A key turns this small bevel gear, and the gear turns a chuck's scroll. Its axis is radial; positions below are radii from the chuck's axis.

- Scroll: 50 bevel teeth at right angles, module 2.5 at radius 62.5, face from 45, 30° pressure angle. Five key turns make one scroll turn.
- Inner bearing: bush, 12 bore, radius 36 to 44.
- Outer bearing: hardened sleeve, 28 bore, radius 65 to 78, slid on from outside.
- Pocket between them: 31 across.
- Outward stop: two half rings, 3.1 thick, 23.4 inside diameter, centred on radius 70.
- Key: 10 mm square, entering 12 mm from radius 78.

Full key torque is 100 N m, by hand and slowly. At 4500 rpm of the chuck the piece is also flung outward. Grease, with chips falling into the key's hole. We need 6,000 a year.

Five to one against 50 teeth means 10 teeth. At mid-face they carry 100 N m / 10.75 mm = 9.3 kN, with contact pressure estimated at 2050 MPa at the pitch point and 2800 at worst. Only a hard case stands that, so the steel is 20MnCr5, case hardened.

The teeth are 29.75 mm across at the outer end and clear the 31 mm pocket. Behind them a 19.5 mm neck, slimmer than the tooth roots, lets the cutter run out before the head.

Both journals are 0.05 mm under their bearings: 11.95 mm at the pilot, 27.95 mm at the head. A 3.2 mm groove in the head, 23 mm across at its floor, takes the half rings and still leaves 4.4 mm of steel over the socket's corners.

The socket is 10.1 mm square and 12 mm deep. A round hole runs 6 mm further, for broaching chips and dirt. All but socket and teeth is turned from bar.

The part in build123d (millimetres):

```python
"""Pinion."""

from math import acos, cos, degrees, pi, radians, sin, tan
from build123d import *

PLAY = 0.05  # the pinions' journals, taken off the shaft
EDGE = 0.5  # broken edges
DRILL_POINT = 118
MODULE, PINION_TEETH, SCROLL_TEETH = 2.5, 10, 50  # full key torque puts 2800 MPa on the flanks, which dent from 4000
PRESSURE_ANGLE = 30  # stout teeth, and one 60 degree cutter forms the scroll's flanks
SHIFT = 0.1
PINION_ADDENDUM, SCROLL_ADDENDUM, TIP_ROOM = 0.95, 0.75, 0.2
HEEL = MODULE * SCROLL_TEETH / 2
TOE = 45
PITCH_R = MODULE * PINION_TEETH / 2
PINION_TIP_SLOPE = (PITCH_R + PINION_ADDENDUM * MODULE) / HEEL
HEAD_D, HEAD_TOP = 28, 78
HEAD_BOTTOM, NECK_D = 65, 19.5
PILOT_D = 12
BUSH_LENGTH = 8
POCKET_END = 44
PILOT_END = POCKET_END - BUSH_LENGTH
KEY_SQUARE, KEY_PILOT_D, KEY_SINK_D = 10.1, 10.3, 15.5  # takes a 10 mm square key
KEY_DEPTH, KEY_CHIP_ROOM = 12, 6
RING_Z = 70
RING_BORE = 23.4
RING_SLOT_W = 3.2
RING_ROOM = 0.2
HANGING = (Align.CENTER, Align.CENTER, Align.MAX)


def polar(r, angle):
    return r * cos(radians(angle)), r * sin(radians(angle))


def point_length(d):
    return d / 2 / tan(radians(DRILL_POINT / 2))


def turned(outline):
    """A body of revolution about z, from its (r, z) corners."""
    with BuildPart() as body:
        with BuildSketch(Plane.XZ):
            Polygon(*outline, align=None)
        revolve(axis=Axis.Z)
    return body.part


def drilled(d, depth):
    """A blind hole with the drill's point, going down from z = 0."""
    return turned([(0, 0), (0, -depth - point_length(d)), (d / 2, -depth), (d / 2, 0)])


def pinion_gap(z):
    """The section of a tooth gap at z, with involute flanks and a round root."""
    m, alpha = MODULE * z / HEEL, radians(PRESSURE_ANGLE)
    pitch = PINION_TEETH * m / 2
    base, root, mouth = pitch * cos(alpha), pitch - (SCROLL_ADDENDUM + TIP_ROOM) * m, pitch + (PINION_ADDENDUM + 0.05) * m

    def flank(r, side):
        at = acos(base / r)
        half = (pi / 2 - 2 * SHIFT * tan(alpha)) / PINION_TEETH + tan(at) - at - tan(alpha) + alpha
        return polar(r, side * degrees(half))

    with BuildSketch(Plane.XY.offset(z)) as gap:
        with BuildLine():
            for side in (-1, 1):
                Spline(*[flank(base + (mouth - base) * (k / 5) ** 1.5, side) for k in range(6)])
            ThreePointArc(flank(base, -1), (root, 0), flank(base, 1))
            ThreePointArc(flank(mouth, -1), (mouth, 0), flank(mouth, 1))
        make_face()
    return gap.sketch


head, pilot, groove = (HEAD_D - PLAY) / 2, (PILOT_D - PLAY) / 2, RING_BORE / 2 - RING_ROOM
low, high = RING_Z - RING_SLOT_W / 2, RING_Z + RING_SLOT_W / 2
with BuildPart() as gap:
    loft([pinion_gap(TOE - 0.5), pinion_gap(HEEL + 0.5)], ruled=True)
with BuildPart() as pinion:
    add(turned([(0, TOE), (PINION_TIP_SLOPE * TOE, TOE), (PINION_TIP_SLOPE * HEEL, HEEL), (0, HEEL)]))
    with PolarLocations(0, PINION_TEETH, 180 / PINION_TEETH):
        add(gap.part, mode=Mode.SUBTRACT)
    # Pilot, and the head with its groove for the half rings
    add(turned([(0, PILOT_END), (pilot - EDGE, PILOT_END), (pilot, PILOT_END + EDGE), (pilot, TOE), (0, TOE)]))
    add(turned([
        (0, HEEL), (NECK_D / 2, HEEL), (NECK_D / 2, HEAD_BOTTOM), (head, HEAD_BOTTOM), (head, low), (groove, low),
        (groove, high), (head, high), (head, HEAD_TOP - EDGE), (head - EDGE, HEAD_TOP), (0, HEAD_TOP)]))
    # Key socket
    with Locations((0, 0, HEAD_TOP)):
        add(drilled(KEY_PILOT_D, KEY_DEPTH + KEY_CHIP_ROOM), mode=Mode.SUBTRACT)
        Cone(0, KEY_SINK_D / 2, KEY_SINK_D / 2, align=HANGING, mode=Mode.SUBTRACT)
        Box(KEY_SQUARE, KEY_SQUARE, KEY_DEPTH, align=HANGING, mode=Mode.SUBTRACT)

result = pinion.part
```
